At the tail of a quadcopter one piece holds the battery plug, the aerials and the GPS; 1,500 a year. Datum: midway between the motors on the ground, y rearward, z up. It is held by two 5 mm standoffs at x = ±14.6, y = 63.2, between plates at z = 26 and 47. The lower of these is 3 thick, and 6 under it lies the bottom plate, its top at z = 17; both end at y = 100, and the gap between them is free from y = 72. The upper one has a notch in its rear edge, 17 wide at its front end, y = 65.5. The XT60 plug (15.8 by 8.2, screws 21 apart) has its mouth at y = 86.5, z = 60 and leans back 17.5 degrees. Parallel to it, 17.7 behind, stands a whip on an SMA socket. Two more SMA seats lie 14.5 to each side, 16.5 behind and 9 below the mouth, measured square to the plug's axis and along it (so at y = 99.5, z = 46.5), tilted 25 degrees outward. A GPS cradle with a lug 14 wide swings on an M3 screw at y = 135, z = 23.5 and must stay where it is put, against 17 N mm. Leads from all of these run forward inside. Crashes land on it.

Crashes and the GPS hinge both ask for something soft. TPU bends and returns, and its ears can be squeezed onto the cradle's lug by the pivot screw, so friction holds the tilt. At this volume an injection mould pays for itself.

The mould parts on the centre line, and two slides along the 17.5 degree lean form the lead room and the plug's holes. The lead room has 1 degree of draft. The standoff sleeves and the two side seats are askew to the slides, so they are drilled afterwards.

The sleeves close round the standoffs over their full 21 mm, with about 2 mm of wall, so the block cannot slip off them rearward.

The plug's flange is screwed up against a 3.5 mm wall, which takes the pull of unplugging directly and the push of plugging in through the two screws. The whip's wall is 2.5 mm; the side seats' is 3 mm at the rim of the room under it, and thins to 2 mm at the hole. The ears are 6.4 mm thick, and the screw's head is sunk 2 mm into the right one. A hollow boom leads the GPS lead forward.

The part in CadQuery (millimetres):

```python
"""Tail block. The sleeves are drilled for the standoffs. The seats of the video antennas are drilled square to their faces, and opened up from inside."""

import math
import cadquery as cq

CLAMP_T = 3
ARM_T = 6
STANDOFF_L, STANDOFF_D = 21, 5
ARM_Z = 17                                    # underside of the arms, top of the bottom plate
CLAMP_Z = ARM_Z + ARM_T
SHELF_Z = CLAMP_Z + CLAMP_T
ROOF_Z = SHELF_Z + STANDOFF_L
M3_HOLE = 3.2
DRAFT = 1                                     # of the mould's cores, in degrees
REAR_POST = (14.6, 63.2)
TAIL_EDGE = [(21, 72), (15.7, 100)]
TAIL_LEAN, TAIL_TOP = 17.5, (86.5, 60)
TAIL = cq.Location((0, *TAIL_TOP), (1, 0, 0), -TAIL_LEAN)  # on the top of the battery plug's tower
TAIL_BODY, TAIL_SHOULDER = [(22, 61.5), (21.5, 72), (18.5, 92)], 2.5
TAIL_SLEEVES = [(16, 58.5), (19.5, 61.5), (19.5, 68)]     # closed round the rear standoffs over their whole length
TAIL_RIDGE = (8, 66, 2)                                   # in the top plate's notch: half width, front end, height
TOWER_PLAN, TOWER_WALL, TOWER_CHAMFER = [(7, -10), (14, -8.5), (17.5, -4.5), (17.5, 7), (13, 9.5)], 3.5, 2
TOWER_FACET, PLUG_SCREW_SEAT = (13.5, 4.5), (5.2, 1.4)    # from x, and down; diameter and depth
WHIP_A, WHIP_SEAT, WHIP_WALL = 17.7, -3, 2.5              # behind the plug; its seat below the tower's top
WHIP_PLAN = [(10, 8), (9, 21), (5, 25)]
SIDE_SEAT_X, SIDE_SEAT_A, SIDE_SEAT_TILT, SIDE_SEAT_B = 14.5, 16.5, 25, -9
SIDE_SEAT_PLAN = [(18.5, 8.5), (21, 11), (21, 20), (17, 23.5), (8, 25)]
SIDE_SEAT_WALL, SIDE_SEAT_ROOM, SIDE_SEAT_REACH = 3, 10, 45             # the room under the wall takes a socket's hexagon, whose corners bite into it
TAIL_ROOM = [(9.5, -32), (9.5, -7), (14.5, -6), (14.5, 6), (12.5, 20.5), (6, 22.3)]
TAIL_CEILING, TOWER_ROOM, WHIP_ROOM = ROOF_Z - 3, (27.6, 11), (11, 10.5)
TAIL_RECESS, TAIL_RECESS_X = [(60, 41), (69, 42), (73, 35), (66, 28.5), (60, 28.5)], TAIL_SLEEVES[-1][0]
BOOM_PLAN, BOOM_Z0, BOOM_Z1, BOOM_ROOM = [(13, 100), (10, 121)], 19, 31, (6, 29)
SMA_HOLE = 6.5
XT60, XT60_EARS, XT60_SCREW_HOLE = (15.8, 8.2), 10.25, 2.7              # standard XT60 panel plug
GPS_PIVOT = (135, 23.5)
GPS_LUG = 7
GPS_EAR = 13.4
GPS_EAR_SIDE = [(-17, -4.5), (-14, 7.5), (0, 5.5), (3, 4.5), (5.3, 1), (4.5, -4), (-5, -5.5)]      # from the pivot; its top corner is the cradle's stop
GPS_EAR_PLAN = [(10, 116.5), (GPS_EAR, 123), (GPS_EAR, 142)]
HEAD_SEAT = 11.4                                          # the pivot's nut stands on the left ear, free for a spanner
HEAD_ROOM_D = 6.2
TAIL_PLANE = cq.Plane(TAIL)


def across(half):
    """A whole outline from its half at +x."""
    return [*half, *[(-x, y) for x, y in reversed(half)]]


def pair(*points):
    """Each point and its mirror image on the right side."""
    return [(side * x, *rest) for x, *rest in points for side in (1, -1)]


def outline(points, z):
    """A closed wire at height z."""
    return cq.Wire.makePolygon([(x, y, z) for x, y in points], close=True)


def side(x):
    """The upright plane at x, on which points are (y, z)."""
    return cq.Workplane("YZ", origin=(x, 0, 0))


def level(z):
    return cq.Workplane("XY", origin=(0, 0, z))


def tail_level(b):
    return cq.Workplane(TAIL_PLANE).workplane(offset=b)


def turned(points):
    """A solid of revolution about z, from points (radius, z)."""
    return cq.Workplane("XZ").polyline(points).close().revolve(360, (0, 0, 0), (0, 1, 0))


def drafted(points, b, depth, angle=DRAFT):
    """A core that is smallest on the tail's level b, and grows along its normal or, with a negative depth, against it."""
    small = outline(points, b)
    large = small.offset2D(abs(depth) * math.tan(math.radians(angle)), "intersection")[0].translate(cq.Vector(0, 0, depth))
    return cq.Workplane(obj=cq.Solid.makeLoft([small, large], True).moved(TAIL))


def oblong(width, length, y=0.0):
    return across([(width / 2, y - length / 2), (width / 2, y + length / 2)])


SIDE_SEATS = [
    TAIL * cq.Location((hand * SIDE_SEAT_X, SIDE_SEAT_A, SIDE_SEAT_B), (0, 1, 0), hand * SIDE_SEAT_TILT)
    for hand in (1, -1)
]


def tail_room():
    """What the lower core forms: the room for plug, sockets and leads, the channel in the boom and the gap between the ears"""
    ceiling = [(20, TAIL_CEILING), (100, TAIL_CEILING), (100, BOOM_ROOM[1]), (160, BOOM_ROOM[1]), (160, -40), (20, -40)]
    return (
        drafted(across(TAIL_ROOM), -8, -70)
        .union(drafted(oblong(2 * BOOM_ROOM[0], 28, 29), -8, -70))
        .intersect(side(-30).polyline(ceiling).close().extrude(60))
        .union(drafted(oblong(*TOWER_ROOM), -TOWER_WALL, -74))
        .union(drafted(oblong(*WHIP_ROOM, WHIP_A - 0.5), WHIP_SEAT - WHIP_WALL, -72))
        .union(tail_level(0).polyline(across([(GPS_LUG, 42), (GPS_LUG, 70)])).close().extrude(-80))
    )


def tail_holes():
    """What the upper core forms: the holes of the plug, its sunk screws and the whip's socket."""
    x, y = XT60[0] / 2 + 0.1, XT60[1] / 2 + 0.1
    plug = [(x, y), (x, -y), (2.6 - x, -y), (-x, 2.6 - y), (-x, y - 2.6), (2.6 - x, y)]
    screws = pair((XT60_EARS + 0.25, 0))
    return (
        tail_level(30)
        .polyline(plug).close().extrude(-30 - TOWER_WALL)
        .pushPoints(screws).circle(XT60_SCREW_HOLE / 2).extrude(-30 - TOWER_WALL)
        .pushPoints(screws).circle(PLUG_SCREW_SEAT[0] / 2).extrude(-30 - PLUG_SCREW_SEAT[1])
        .pushPoints([(0, WHIP_A)]).circle(SMA_HOLE / 2).extrude(-30 + WHIP_SEAT - WHIP_WALL)
    )


def tail_moulding():
    y, z = GPS_PIVOT
    upright = TAIL_PLANE.rotated((90, 0, 0))

    # the ribs under the side seats, their tops tilted outward
    drop = math.tan(math.radians(SIDE_SEAT_TILT))
    gable = across([(8, SIDE_SEAT_B + (SIDE_SEAT_X - 8) * drop), (25, SIDE_SEAT_B - (25 - SIDE_SEAT_X) * drop), (25, -45)])
    seats = (
        tail_level(0).polyline(across(SIDE_SEAT_PLAN)).close().extrude(-45)
        .intersect(cq.Workplane(upright).polyline(gable).close().extrude(-30))
    )

    x, down = TOWER_FACET
    facets = across([(x - 4, down), (x + 8, -2 * down), (x + 8, -30)])
    tower = (
        tail_level(0).polyline(across(TOWER_PLAN)).close().extrude(-25)
        .faces(cq.selectors.DirectionMinMaxSelector(TAIL_PLANE.zDir)).edges().chamfer(TOWER_CHAMFER)
        .intersect(cq.Workplane(upright).polyline(facets).close().extrude(15, both=True))
    )

    ears = (
        side(0).polyline([(y + a, z + b) for a, b in GPS_EAR_SIDE]).close().extrude(GPS_EAR, both=True)
        .intersect(level(0).polyline(across(GPS_EAR_PLAN)).close().extrude(ROOF_Z))
    )

    shoulder = cq.Solid.makeLoft(
        [
            outline(across(TAIL_BODY), ROOF_Z - TAIL_SHOULDER),
            outline(across([(x - TAIL_SHOULDER, y) for x, y in TAIL_BODY]), ROOF_Z),
        ],
        True,
    )
    half, front, height = TAIL_RIDGE
    ridge = [(-half, ROOF_Z), (half, ROOF_Z), (0, ROOF_Z + height)]
    block = (
        seats
        .union(tower)
        .union(tail_level(WHIP_SEAT).polyline(across(WHIP_PLAN)).close().extrude(-40))
        .intersect(level(SHELF_Z).box(200, 400, 100, centered=(True, True, False)))
        .union(level(ROOF_Z - TAIL_SHOULDER).polyline(across(TAIL_BODY)).close().extrude(TAIL_SHOULDER - STANDOFF_L))
        .union(cq.Workplane(obj=shoulder))
        .union(level(SHELF_Z).polyline(across(TAIL_SLEEVES)).close().extrude(STANDOFF_L))
        .union(cq.Workplane("XZ", origin=(0, front, 0)).polyline(ridge).close().extrude(-10))
        .union(level(ARM_Z).polyline(across(TAIL_EDGE)).close().extrude(ARM_T))   # fills the gap between the bottom plate and the plate above it
        .union(level(BOOM_Z0).polyline(across(BOOM_PLAN)).close().extrude(BOOM_Z1 - BOOM_Z0))
        .union(ears)
        .cut(tail_room())
        .cut(tail_holes())
    )
    for hand in (1, -1):
        block = block.cut(side(hand * TAIL_RECESS_X).polyline(TAIL_RECESS).close().extrude(hand * 5))
    pivot = cq.Workplane("YZ", origin=(-HEAD_SEAT, y, z))
    return (
        block
        .cut(pivot.circle(HEAD_ROOM_D / 2).extrude(-5))
        .cut(pivot.circle(M3_HOLE / 2).extrude(30))
    )


block = tail_moulding().cut(level(SHELF_Z).pushPoints(pair(REAR_POST)).circle(STANDOFF_D / 2).extrude(STANDOFF_L))
r, hole, mouth = SIDE_SEAT_ROOM / 2, SMA_HOLE / 2, -SIDE_SEAT_WALL - SIDE_SEAT_REACH
socket = turned([(0, 0), (hole, 0), (hole, 0.6 * (r - hole) - SIDE_SEAT_WALL), (r, -SIDE_SEAT_WALL), (r, mouth), (0, mouth)])
for seat in SIDE_SEATS:
    block = block.cut(cq.Workplane(obj=socket.val().moved(seat)))

result = block
```
